This cap seals the aft end of an inspection ROV's pressure hull at 100 m in salt water (1 MPa). Measured aft from the hull tube's end face, it meets the tube's spigot (139.8 then 141.2 mm diameter, 18 long, two O-rings, M4 threads at −12.5, ±100° and ±145° from the top); side brackets (M4 at +7, ±75° and ±105°, radius 76.5); tray posts (M3, x ±45, z ±24) and a heat conductor (M3, x ±14, z 14) on a flat inside at +77; and the flooded tail's 114.4 mm bore (M4 on the quarters at +90.5). It carries thirteen M10 × 1 fittings, seven with a flat 4 mm from the axis, and a 19 mm zinc disc on an M4 screw; a hand on the tail brings 42 N m, and 60 are needed a year.

Nearly every mating face is round, so I turn the cap from 6061 bar, which also conducts heat to the water. The end wall is 9 mm thick, but only 7 mm outside the tail's ring, and a clamped plate is stressed most at its rim: there it sees 0.75 × 1.0 × (61.6 / 7)² = 58 MPa, before the holes, where 6061-T6 yields at about 240 MPa.

Seven cable fittings and one more go through this wall. The seven holes are D-shaped, with the flat at 4.2 mm, so a fitting cannot turn while its nut is tightened from inside. The other five sit in the curved shoulder, on spot faces outside and inside that give seal and nut a flat seat.

The side wall is 5.5 mm, too thin for the brackets' blind M4 threads. A rib 10 mm wide thickens it to 12.5 mm there and leaves about 3 mm under the drill points. The bore has a sloping lead-in for the O-rings, and two notches at the rim let a lever part the joint. A 114 mm ring, 5 mm thick, carries the tail. The part is anodised and painted, with the seal faces masked from the paint and the zinc's seat from both.

The model, in build123d:

```python
"""Rear closure. y runs aft from the hull tube's fore end, so the end face that the brief measures from is at y = 228; z is up from the hull's axis, and angles count from the top toward +x."""

import functools
import math
from build123d import *

PITCH = {2: 0.4, 2.5: 0.45, 3: 0.5, 4: 0.7, 5: 0.8, 6: 1, 10: 1}
CLEAR = {2: 2.4, 2.5: 2.9, 3: 3.4, 4: 4.5, 5: 5.5, 6: 6.6, 10: 10.2}
HULL_R = 74
HULL_L = 228
SEAL_R = 70
GUIDE_R = 70.7
SPIGOT_L, SEAL_L, LEAD_L = 18, 8.2, 1.8
LOCK_Y = 12.5
CLOSURE_LOCKS = (100, -100, 145, -145)
FRAME_THREAD = 7.2
PRY_ANGLES, PRY_W, PRY_DEPTH = (50, 230), 10, 2  # notches for levering the closure off the tube's spigot
ANODE_ANGLE = 147
ANODE_Y = (197, 234)
ANODE_THREAD = 6.2
CLOSURE_R, CLOSURE_Y, CLOSURE_WALL = 76.5, HULL_L - SPIGOT_L, 5.5
LIP_R, LIP_END = 74.5, 220
SHOULDER_Y, SHOULDER_R, TAIL_Y = 246, 195, 312
RIB_R, RIB_Y = 64, (229, 239)  # frame for the drive brackets
FLOOR_Y, BACK_Y = 305, 314  # end wall
RING_R, RING_END, RING_LOCK_Y = (52, 57), 323, 318.5  # spigot for the tail
PORT_D, SPOT_D, SPOT_DEPTH = 10, 20, 0.8  # M10 x 1 ports, tapped through the wall
PORT_WALL = CLOSURE_WALL - SPOT_DEPTH
BACK_SPOT_D = 14.6
PORTS = {"probe": (-28, 270), "tether": (-21, 247), "post": (-7, 293), "switch": (2, 262), "vent": (140, 275)}
GLANDS = [(-22, -19), (22, -19), (-38, 0), (38, 0), (13, 39), (-13, -39), (13, -39)]  # five thrusters, two lamps
DEPTH_AT = (-12, 37)  # a socket wrench goes over its head
HOLE_FLAT = 4.2
HOLE_CORNER_R = 2
FLOOR_THREAD = 5.8
TAIL_LOCKS = (0, 180, 90, -90)
DRIVE_SCREWS = [(75, 235), (105, 235)]
RODS = [(x, z) for z in (24, -24) for x in (-45, 45)]
CARRIER_SCREWS = [(-14, 14), (14, 14)]
LOW = (Align.CENTER, Align.CENTER, Align.MIN)
HIGH = (Align.CENTER, Align.CENTER, Align.MAX)
ABOUT_Y = Plane.XY  # profiles as (radius, y)
ABOUT_Z = Plane.XZ  # profiles as (radius, z)


def outline(points, plane=Plane.XY):
    """A face through points (a, b); (a, b, r) is reached on an arc that turns left, or right if r is negative."""
    with BuildSketch(plane) as sketch:
        with BuildLine():
            for start, end in zip(points, [*points[1:], points[0][:2]]):
                if len(end) == 3:
                    RadiusArc(start[:2], end[:2], -end[2])
                else:
                    Line(start[:2], end)
        make_face()
    return sketch.sketch


def radial(angle, y, r):
    """A place on the hull whose z points outward."""
    return Rot(0, angle, 0) * Pos(0, y, r)


def facing(at, way):
    """A place whose z points the given way."""
    return Location(Plane(at, z_dir=way))


def shoulder(y, wall=0):
    """The closure's radius at y, outside or under its wall."""
    return CLOSURE_R - SHOULDER_R + math.sqrt((SHOULDER_R - wall) ** 2 - (y - SHOULDER_Y) ** 2)


def port(name):
    """The spot face of one of the closure's ports, square to its skin."""
    angle, y = PORTS[name]
    return radial(angle, y, shoulder(y)) * Rot(-math.degrees(math.asin((y - SHOULDER_Y) / SHOULDER_R)), 0, 0) * Pos(0, 0, -SPOT_DEPTH)


def drilled_depth(d, thread):
    return thread + 1.6 * PITCH[d]


@functools.cache
def tapped(d, thread):
    """A blind tapped hole down from z = 0, with its tap drill's run-out and point."""
    core, depth = (d - PITCH[d]) / 2, drilled_depth(d, thread)
    with BuildPart() as hole:
        revolve(outline([(0, 1), (d / 2, 1), (d / 2, -thread), (core, -thread), (core, -depth), (0, -depth - 0.6 * core)], ABOUT_Z), Axis.Z)
    return hole.part


ANODE_SEATS = [radial(ANODE_ANGLE, y, r - SPOT_DEPTH) for y, r in zip(ANODE_Y, (HULL_R, CLOSURE_R))]


def pry_notches(rim):
    with Locations(*[radial(a, rim, HULL_R) for a in PRY_ANGLES]):
        Box(PRY_W, 2 * PRY_DEPTH, PRY_W, mode=Mode.SUBTRACT)


def anode_seat(place):
    with Locations(place):
        Cylinder(SPOT_D / 2, 5, align=LOW, mode=Mode.SUBTRACT)
        add(tapped(4, ANODE_THREAD), mode=Mode.SUBTRACT)


CLOSURE_LIP = [(HULL_R, CLOSURE_Y), (LIP_R, CLOSURE_Y + 1), (LIP_R, LIP_END), (CLOSURE_R, HULL_L)]
CLOSURE_SKIN = [(CLOSURE_R, SHOULDER_Y), (shoulder(TAIL_Y), TAIL_Y, SHOULDER_R)]
CLOSURE_RING = [(RING_R[1], TAIL_Y), (RING_R[1], RING_END - 0.5), (RING_R[1] - 0.5, RING_END), (RING_R[0], RING_END), (RING_R[0], BACK_Y), (0, BACK_Y)]
CLOSURE_INSIDE = [(0, FLOOR_Y), (shoulder(FLOOR_Y, CLOSURE_WALL), FLOOR_Y), (CLOSURE_R - CLOSURE_WALL, SHOULDER_Y, CLOSURE_WALL - SHOULDER_R),
                  (CLOSURE_R - CLOSURE_WALL, RIB_Y[1]), (RIB_R, RIB_Y[1]), (RIB_R, RIB_Y[0]), (SEAL_R, RIB_Y[0]), (SEAL_R, HULL_L - SEAL_L), (GUIDE_R, HULL_L - SEAL_L - LEAD_L),
                  (GUIDE_R, CLOSURE_Y + 0.5), (GUIDE_R + 0.5, CLOSURE_Y)]
DRIVE_SEATS = [radial(side * a, y, CLOSURE_R) for side in (-1, 1) for a, y in DRIVE_SCREWS]
FLOOR_SEATS = [facing((x, FLOOR_Y, z), (0, -1, 0)) for x, z in (*RODS, *CARRIER_SCREWS)]
BACK_SEATS = [facing((x, BACK_Y, z), (0, 1, 0)) for x, z in (*GLANDS, DEPTH_AT)]


def keyed_hole():
    """A D-shaped hole, its flat toward +x."""
    with BuildSketch() as hole:
        Circle(CLEAR[PORT_D] / 2)
        split(bisect_by=Plane.YZ.offset(HOLE_FLAT), keep=Keep.BOTTOM)
        fillet([v for v in hole.vertices() if abs(v.X - HOLE_FLAT) < 0.01], HOLE_CORNER_R)
    return hole.sketch


with BuildPart() as closure:
    revolve(outline([*CLOSURE_LIP, *CLOSURE_SKIN, *CLOSURE_RING, *CLOSURE_INSIDE], ABOUT_Y), Axis.Y)
    with Locations(*map(port, PORTS)):
        Cylinder(SPOT_D / 2, 5, align=LOW, mode=Mode.SUBTRACT)
        Cylinder(PORT_D / 2, 14, align=HIGH, mode=Mode.SUBTRACT)
        with Locations((0, 0, -PORT_WALL)):
            Cylinder(BACK_SPOT_D / 2, 2, align=HIGH, mode=Mode.SUBTRACT)
    pry_notches(CLOSURE_Y)
    for place in BACK_SEATS[:-1]:
        extrude(place * keyed_hole(), BACK_Y - FLOOR_Y, dir=(0, -1, 0), mode=Mode.SUBTRACT)
    with Locations(BACK_SEATS[-1]):
        Cylinder(CLEAR[PORT_D] / 2, BACK_Y - FLOOR_Y, align=HIGH, mode=Mode.SUBTRACT)
    anode_seat(ANODE_SEATS[1])
    with Locations(*[radial(a, HULL_L - LOCK_Y, LIP_R) for a in CLOSURE_LOCKS]):
        Cylinder(CLEAR[4] / 2, 14, mode=Mode.SUBTRACT)
    with Locations(*[radial(a, RING_LOCK_Y, RING_R[1]) for a in TAIL_LOCKS]):
        Cylinder(4 / 2, 12, mode=Mode.SUBTRACT)
    with Locations(*DRIVE_SEATS):
        add(tapped(4, FRAME_THREAD), mode=Mode.SUBTRACT)
    with Locations(*FLOOR_SEATS):
        add(tapped(3, FLOOR_THREAD), mode=Mode.SUBTRACT)

result = closure.part
```
